First gear of a crawler's wheel drive, on the output shaft of a small gear motor. Distances run from the motor's mounting face.
- Shaft: 6 mm dia, ends at 19; a flat 2.5 from the axis covers its last 14 mm.
- A plate with flush screws covers the first 5 mm.
- Mating gear: 29 teeth, module 0.8, 20 degrees, centre distance 19.2, face from 7.5 to 14.
- Beyond 14.8 the housing leaves only a 13 mm bore round the shaft, down to 20.5.
- 0.48 N m at 310 rpm, 0.8 N m at peak, both directions, in grease.
- It must come off the shaft for repair.
- 200 a year.

The centre distance fixes 19 teeth: 2 × 19.2 / 0.8 − 29. At peak the tooth force is 0.8 / 0.0076 = 105 N. Over the 6.5 mm in mesh that is about 65 MPa at the root, so 42CrMo4 needs no hardening for strength; it is only blackened.

The teeth are 8.5 mm wide and overlap the mating gear at both ends, so small axial errors don't cost face width. Beyond them a plain hub, 11.5 mm in diameter, carries an M3 set screw that bears on the shaft's flat. The hub is below the 13.2 mm root circle, so the hob runs out freely, and it turns inside the 13 mm bore with 0.75 to spare. A 3 mm screw sinks just under its surface.

The blank is turned and reamed, then hobbed on its bore, which keeps the teeth true to the shaft. They are thinned by 0.06 for backlash. Overall length is 13.3.

The model, in FreeCAD:

```python
"""Pinion.

z runs out along the shaft from the toothed end, which sits 5.7 from the motor's mounting face.
"""

import math
import FreeCAD as App
import Part
from FreeCAD import Vector

EDGE = 0.5  # edge break and lead-in
BREAK = 0.3  # the same on small bores
MODULE = 0.8
PINION_TEETH = 19
BACKLASH = 0.06
MOTOR_SHAFT_D = 6
PINION_W = 8.5
PINION_HUB_D = 11.5
PINION_L = 13.3
PINION_SCREW = 10.9


def polar(radius, angle):
    return Vector(radius * math.cos(math.radians(angle)), radius * math.sin(math.radians(angle)), 0)


def turned(points):
    """A turned piece, from (radius, z) points."""
    corners = [Vector(r, 0, z) for r, z in points]
    profile = Part.Face(Part.makePolygon(corners + corners[:1]))
    return profile.revolve(Vector(0, 0, 0), Vector(0, 0, 1), 360)


def broken_bore(d, length):
    """The half section's points up a through bore with a lead-in at each end."""
    return [(d / 2 + BREAK, 0), (d / 2, BREAK), (d / 2, length - BREAK), (d / 2 + BREAK, length)]


def toothed(teeth):
    """The outline of a 20 degree involute gear, with a tooth on +x."""
    pitch_r = MODULE * teeth / 2
    base_r, tip_r, root_r = pitch_r * math.cos(math.radians(20)), pitch_r + MODULE, pitch_r - 1.25 * MODULE

    def involute(r):
        pressure = math.acos(base_r / r)
        return math.degrees(math.tan(pressure) - pressure)

    def half_tooth(r):
        return 90 / teeth - math.degrees(BACKLASH / 2 / pitch_r) + involute(pitch_r) - involute(r)

    flank = (base_r, pitch_r, tip_r)
    foot = half_tooth(base_r)
    edges = []
    for k in range(teeth):
        at, after = 360 * k / teeth, 360 * (k + 1) / teeth
        edges.append(Part.Arc(*[polar(r, at - half_tooth(r)) for r in flank]).toShape())
        edges.append(Part.Arc(*[polar(tip_r, at + side * half_tooth(tip_r)) for side in (-1, 0, 1)]).toShape())
        edges.append(Part.Arc(*[polar(r, at + half_tooth(r)) for r in reversed(flank)]).toShape())
        edges += Part.makePolygon([
            polar(base_r, at + foot),
            polar(root_r, at + foot + 1),
            polar(root_r, after - foot - 1),
            polar(base_r, after - foot),
        ]).Edges
    return Part.Face(Part.Wire(edges))


pinion = Part.makeCylinder(PINION_HUB_D / 2, PINION_L)
pinion = pinion.makeChamfer(EDGE, [e for e in pinion.Edges if e.CenterOfMass.z > PINION_L - 0.01])
pinion = pinion.fuse(toothed(PINION_TEETH).extrude(Vector(0, 0, PINION_W))).removeSplitter()
pinion = pinion.cut(turned([(0, 0), *broken_bore(MOTOR_SHAFT_D, PINION_L), (0, PINION_L)]))
pinion = pinion.cut(Part.makeCylinder(3 / 2, PINION_HUB_D, Vector(0, 0, PINION_SCREW), Vector(1, 0, 0)))

result = pinion
Part.show(result)
```
